This part closes the big opening at the foot of a robot's hollow lower arm and lets the cable harness in.

Coordinates lie in the cover's plane, from the shoulder axis. The arm has a rebate 3 mm deep, 330 wide in x and 360 long in y, with ends of 165 radius. Its M5 threads are at (66.4, -157.3), (151.7, -55.6), (128.6, 105.1), (-100.9, 135.3) and (-157, 15).

The harness is 21 mm thick. It must be held outside the cover at (10, 14), close to the axis, running 15° off the y direction. It then dips into the arm at about (25, 104). Its P-clip has an M6 eye 21.5 mm beside the harness. The arm swings from -65° to +85°, so the harness moves a little where it enters. The cover must come off for service without unplugging it. The arm needs no sealing, as it holds only cables and screws; 1,000 robots a year.

Because the harness stays plugged in, a closed hole won't do. I cut a slot that runs out through the edge, so the cover slides off and on round the harness.

The slot is 60 mm wide, from x = -5 to 55, and starts at y = 60. That leaves nearly 20 mm on each side of the harness for its movement, and the bottom corners have a 28 mm radius. Rubber trim clips onto the 3 mm edge, so the sheet doesn't cut the cables.

The plate is 326 x 356 mm with round ends, 2 mm smaller than the rebate all round. At 3 mm thick it lies flush. Five 5.5 mm holes match the arm's threads.

A 6 mm hole at (-11, 20) takes a pressed-in M6 stud for the clip. This puts the harness within 20 mm of the axis, so the swing mostly twists it. The sheet is laser cut, the stud hole drilled, and the whole painted. Nothing needs bending.

CAD program (CadQuery, mm):

```python
"""Shoulder cover."""

import math
import cadquery as cq

CLEARANCE = {5: 5.5}
STUD_M = 6  # clinched into a sheet that is too thin to tap


def spot(r, angle, x=0, y=0):
    return x + r * math.cos(math.radians(angle)), y + r * math.sin(math.radians(angle))


SHOULDER_COVER = (-163, 163, -178, 178)
SHOULDER_SLOT = (-5, 55, 60, 200, 28)  # for the harness
SHOULDER_COVER_SCREWS = [spot(157, a, 0, math.copysign(15, a)) for a in (-65, -15, 35, 130, 180)]
COVER_T = 3
CLIP_STUDS = [(-11, 20)]

x0, x1, y0, y1 = SHOULDER_COVER
piece = cq.Workplane("XY").slot2D(y1 - y0, x1 - x0, 90).extrude(COVER_T)

x0, x1, y0, y1, r = SHOULDER_SLOT
window = (
    cq.Workplane("XY")
    .box(x1 - x0, y1 - y0, COVER_T, centered=False)
    .edges("|Z")
    .fillet(r)
    .translate((x0, y0, 0))
)

result = (
    piece.cut(window)
    .faces(">Z")
    .workplane(origin=(0, 0, 0))
    .pushPoints(SHOULDER_COVER_SCREWS)
    .hole(CLEARANCE[5])
    .pushPoints(CLIP_STUDS)
    .hole(STUD_M)
)
```
